The earth-leakage trip of a breaker is a small solenoid that is put across the mains, up to 253 V, for a moment; we need the former that carries its winding and guides its armature. The winding has 1,600 turns of 0.06 mm wire and must stay within 7.9 mm diameter, round an axis 5.6 mm from the plastic wall that the former stands on and 4.15 mm from an insulating screen opposite. A steel yoke encloses it, with legs 11.9 mm apart and a base on that wall, 8 mm wide and 1 mm thick with 0.5 mm inside bends; a core 4.8 mm in diameter and 4.8 mm long is held at the front end, and behind it an armature of 4.2 mm slides 2.2 mm until it meets the core, in 100,000 units a year.

A tube with a flange at each end holds the wire, guides the armature and insulates the wire from the core, the armature and the yoke's legs. It is moulded in flame-retardant PA6.

The tube is 6.1 mm outside and 11.8 mm long. The core's seat is 4.74 mm, a 0.06 mm press fit, and ends at a shoulder 4.8 mm deep. Behind it the bore is 4.4 mm, which gives the armature 0.1 mm all round. The walls are 0.68 and 0.85 mm.

Flanges 0.8 mm thick leave 10.2 mm for the winding. Up to 7.9 mm diameter that is 10.2 x 0.9 = 9.2 mm², for 1,600 x 0.0028 = 4.5 mm² of copper, so the wire needn't be laid perfectly.

The flanges also locate the solenoid. They stand on the wall with a foot on each side of the yoke's base, over a notch 8.1 mm wide and 1.5 mm high that clears its bends. Toward the screen they reach 4.12 mm, beyond the winding, and keep it from rubbing.

The part in OpenSCAD (millimetres):

```openscad
// Bobbin.

$fn = 96;

DRAFT = 0.5;
FLOOR = -21;
SEAM = -0.5;
STRIP_T = 1;
SOLENOID_UP = 5.6;
YOKE_W = 8;
YOKE_R = 0.5;
BOBBIN_L = 11.8;
BOBBIN_D = 6.1;
FLANGE_T = 0.8;
FLANGE_W = 9.8;
SCREEN_T = 0.8;
CORE_D = 4.8;
CORE_L = 4.8;
ARMATURE_D = 4.2;
LEAKAGE_X = SEAM - SOLENOID_UP;
SCREEN_X = (FLOOR + SEAM - SCREEN_T) / 2 + 0.1;

eps = 0.01;

// Extrudes a centred rectangle from z = 0 to the height tip, narrowing on the way.
module rib(size, tip) {
    inset = 2 * abs(tip) * tan(DRAFT);
    mirror([0, 0, tip < 0 ? 1 : 0])
        linear_extrude(height = abs(tip), scale = [1 - inset / size[0], 1 - inset / size[1]])
            square(size, center = true);
}

// A cylinder along the x axis.
module rod(d, x0, x1) {
    translate([x0, 0, 0])
        rotate([90, 0, 90])
            cylinder(d = d, h = x1 - x0);
}

// A tube with flanges, each of which stands on the wall and reaches over to the screen.
module make_former(flanges) {
    difference() {
        union() {
            rod(BOBBIN_D, 0, BOBBIN_L);
            for (flange = flanges, tip = [SOLENOID_UP, 0.03 - flange[1]])
                translate([flange[0] + FLANGE_T / 2, 0, 0])
                    rotate([90, 0, 0])
                        rib([FLANGE_T, FLANGE_W], tip);
        }
        translate([-eps, -SOLENOID_UP - eps, -YOKE_W / 2 - 0.05])
            cube([BOBBIN_L + 2 * eps, STRIP_T + YOKE_R + eps, YOKE_W + 0.1]);
        rod(CORE_D - 0.06, -eps, CORE_L);
        rod(ARMATURE_D + 0.2, CORE_L - eps, BOBBIN_L + eps);
    }
}

make_former([for (x = [0, BOBBIN_L - FLANGE_T]) [x, LEAKAGE_X - SCREEN_X - SCREEN_T]]);
```
